- Covers the middle of a cart's deck and lifts out without tools, to reach a service hatch below.
- Datum: the middle of the deck, y toward the tail.
- Long sides: two bars 250 mm apart, each with a rebate 2.5 mm wide and 2 mm deep. The top should lie flush.
- Ends: two bars 370 mm apart.
- Two cable glands, 22 mm across their corners, stand at x 28 and 58, y −173. Their cables stay connected while the panel is taken away.
- Carries no more than a hand or a few tools; wet by drips.
- Three a year.

Flush in a 2 mm rebate means 2 mm sheet. I use 5052, laser cut, with its edges broken on the router because hands lift it, then powder coated against the wet.

The outline is 254.4 × 369.4 mm, 0.3 mm short of its surroundings on every side. Pushed hard to one side it still laps the other rebate by 1.9 mm. It simply rests there; screws would defeat the lifting out.

Closed holes round the glands would trap the panel on its cables. One notch, 58 mm wide and open to the front edge, lets both cables slip out once the panel is lifted. Its inner corners have a 14 mm radius about the glands' centres, which leaves 3 mm round their hexagons.

That notch gives a hand no proper hold: between the glands and its edge there is room for a round of less than 15 mm, too tight for most fingers, and the gaps round the panel are 0.3 mm. So the front edge has a second notch, 30 mm wide and 20 mm deep, at x −80, clear of the glands. Its inner corners have an 8 mm radius, and a round of 20 mm fits. One finger is enough to raise that edge, as the panel weighs 0.5 kg.

CAD program (CadQuery, mm):

```python
"""Deck panel."""

import cadquery as cq

DECK_GLANDS = [(28, -173), (58, -173)]
DECK_HALF_X, DECK_HALF_Y, DECK_BAR = 145, 220, 20
PANEL_T, REBATE = 2, 2.5
PROFILE = 35
PANEL_NOTCH = 14  # round the deck glands
FINGER_NOTCH, FINGER_NOTCH_X, FINGER_NOTCH_R = (30, 20), -80, 8  # width and depth; a finger lifts the panel here


def rounded_plate(width, height, radius):
    return (
        cq.Workplane("XY")
        .rect(width, height)
        .extrude(PANEL_T)
        .edges("|Z")
        .fillet(radius)
    )


(left, y), (right, _) = DECK_GLANDS
panel = rounded_plate(2 * (DECK_HALF_X - DECK_BAR + REBATE) - 0.6, 2 * (DECK_HALF_Y - PROFILE) - 0.6, 1)
gland_notch = rounded_plate(right - left + 2 * PANEL_NOTCH, 4 * PANEL_NOTCH, PANEL_NOTCH).translate(
    ((left + right) / 2, y - PANEL_NOTCH, 0)
)
finger_notch = rounded_plate(FINGER_NOTCH[0], 2 * FINGER_NOTCH[1], FINGER_NOTCH_R).translate(
    (FINGER_NOTCH_X, PROFILE - DECK_HALF_Y + 0.3, 0)  # on the front edge
)

result = panel.cut(gland_notch).cut(finger_notch)
```
